An encoder with its own bearings is clamped on a motor's shaft. Something must stop its body from turning without loading those bearings when the shaft runs slightly out.
- Motor shield: two M3 threads on a 58 circle, left and right, in one plane.
- Encoder: two pads with M2.5 threads on a 40 circle, top and bottom, 0.5 high, facing that plane. The screws enter from the shield's side.
- Shaft neck through the middle: 14.
- Room: a 71 mm circle; 3.5 mm between the plane and the shield for screw heads.
- Trim: the body must turn 4° each way before it is fixed.
- Side force at 0.05 mm of runout: below 5 N.
- 3500 rpm for years; 20,000 a year.

The link has to be stiff in turning and soft sideways. I use one flat piece of hard 301 strip, 0.3 thick, which a progressive die punches and blanks.

Its middle hangs from two ears by four arms running up and down, and carries the encoder's pads on four arms running across. All are 0.8 wide. Sideways the first four bend. Their free length is 11.8, so the stiffness is 4 x 193,000 x 0.3 x 0.8³ / 11.8³ = 72 N/mm. Up and down, the other four with 13.8 free give 45. Runout of 0.05 mm then costs at most 3.6 N. In turning, the arms are loaded mostly along their length, where they are stiff.

Curved slots in the ears give the 4° of trim. The arms' roots are rounded against fatigue, and the 18 mm bore clears the shaft by 2.

CAD program (build123d, mm):

```python
"""Encoder spring. A coupling that is stiff only in turning. Its middle hangs on two ears by four slender arms along y, and carries
the encoder's two pads on four along x. Curved slots in the ears let the encoder be trimmed to the rotor's poles."""

from math import cos, radians, sin
from build123d import *

LEAF_T = 0.3
LEAF_W = 52
LEAF_BORE = 18
LEAF_CIRCLE = 58
LEAF_SWING = 4
LEAF_ARM_W, LEAF_ARM_REACH, LEAF_R, LEAF_EAR, LEAF_PAD_D, LEAF_GAP = 0.8, 17, 0.8, (8, 10.4), 6.4, 2
ENCODER_CIRCLE = 40
CLEARANCE = {2.5: 2.9, 3: 3.4, 4: 4.5}


def polar(r, angle):
    return r * cos(radians(angle)), r * sin(radians(angle))


LEAF_HOLES = [polar(LEAF_CIRCLE / 2, a) for a in (0, 180)]
ENCODER_HOLES = [polar(ENCODER_CIRCLE / 2, a) for a in (90, 270)]

ear_in = (LEAF_CIRCLE - LEAF_EAR[0]) / 2
with BuildPart() as spring:
    with BuildSketch() as blank:
        RectangleRounded(LEAF_W + LEAF_ARM_W, ENCODER_CIRCLE + LEAF_ARM_W, 3)
        for turn, arm, inside in ((0, LEAF_W / 2, ear_in), (90, ENCODER_CIRCLE / 2, (ENCODER_CIRCLE - LEAF_PAD_D) / 2)):
            near, far = inside - LEAF_GAP, arm - LEAF_ARM_W / 2
            with PolarLocations((near + far) / 2, 2, turn):
                RectangleRounded(far - near, 2 * LEAF_ARM_REACH, LEAF_R, mode=Mode.SUBTRACT)
        corners = [Vector(v) for v in blank.vertices()]
        with Locations(*ENCODER_HOLES):
            Circle(LEAF_PAD_D / 2)
        with Locations(*LEAF_HOLES):
            Rectangle(*LEAF_EAR)
        roots = [v for v in blank.vertices() if all((Vector(v) - c).length > 1e-6 for c in corners)]
        fillet(roots, LEAF_ARM_W / 3)
        Circle(LEAF_BORE / 2, mode=Mode.SUBTRACT)
        with Locations(*ENCODER_HOLES):
            Circle(CLEARANCE[2.5] / 2, mode=Mode.SUBTRACT)
        with PolarLocations(0, 2):
            SlotArc(Edge.make_circle(LEAF_CIRCLE / 2, start_angle=-LEAF_SWING, end_angle=LEAF_SWING), 3.2, mode=Mode.SUBTRACT)
    extrude(amount=LEAF_T)

result = spring.part
```
